This is the lowest length of a birdhouse pole. Heights are from its foot, which rests on a stop inside a ground socket. The socket's bore is 38.85 mm and its clamped mouth is at 457 mm.

A 31.75 mm upper tube enters from above. A two-half clamp of 38.1 mm bore, 15 mm wide and centred at 1,045.5 mm, must close this part on it. The clamp's halves part at +X and -X. A second clamp holds the upper tube directly, from 1,067 mm up.

A rope cleat faces +X and uses two M5 rivet nuts with 7 mm bodies, at 900 and 922 mm. The upper nut also stops the upper tube, at 926.5 mm.

Wind pushes with 110 N at 2,639 mm, and the rope pulls the cleat with 200 N. It stands outdoors in wet ground and must drain. We need 5,000 a year.

The clamp and socket call for a 38.1 mm tube. I choose S355 with a 2.8 mm wall. Its 32.5 mm bore takes the upper tube with 0.75 mm of play, and some of that goes to the zinc.

At the socket mouth the wind's moment is 110 N x 2.18 m = 240 N·m. On a section modulus of 2,555 mm³ that is 94 MPa, well below yield.

The tube is sawn to 1,062 mm, which covers the lower clamp's full width and stops 5 mm short of the upper one. Two slits, 6.4 mm wide and 75 mm deep, let the mouth close. They face +X and -X, where the clamp parts, so each clamp half presses on one half of the mouth.

The two 7 mm holes go through the +X wall only, about 60 mm below the slits. Hot-dip galvanising after cutting covers the edges and the bore, and the open foot drains. Some 0.06 mm of zinc all round narrows the two holes to about 6.9 mm, too tight for the rivet nuts, so they are drilled out to 7 mm again after galvanising. The nuts fill the bared edges, and the zinc beside them protects them.

CAD program (CadQuery, mm):

```python
"""Bottom section."""

import cadquery as cq

BASE_D, BASE_WALL, BASE_TOP = 38.1, 2.8, 605
SOCKET_DEPTH = 457
SLOT_W = 6.4
SLOT_L = 75
CLEAT_Z = 454
CLEAT_SCREW = 11
RIVNUT_D = 7


def tube(d, wall, length):
    """A tube that stands on z = 0."""
    return cq.Workplane("XY").circle(d / 2).circle(d / 2 - wall).extrude(length)


part = tube(BASE_D, BASE_WALL, SOCKET_DEPTH + BASE_TOP)

rivnut_holes = (
    cq.Workplane("YZ", origin=(BASE_D / 2, 0, SOCKET_DEPTH + CLEAT_Z))
    .pushPoints([(0, -CLEAT_SCREW), (0, CLEAT_SCREW)])
    .circle(RIVNUT_D / 2)
    .extrude(-2 * BASE_WALL)
)

# the lower clamp closes the slit mouth on the upper tube
slit = (
    cq.Workplane("YZ", origin=(0, 0, SOCKET_DEPTH + BASE_TOP))
    .slot2D(2 * SLOT_L, SLOT_W, 90)
    .extrude(BASE_D, both=True)
)

result = part.cut(rivnut_holes).cut(slit)
```
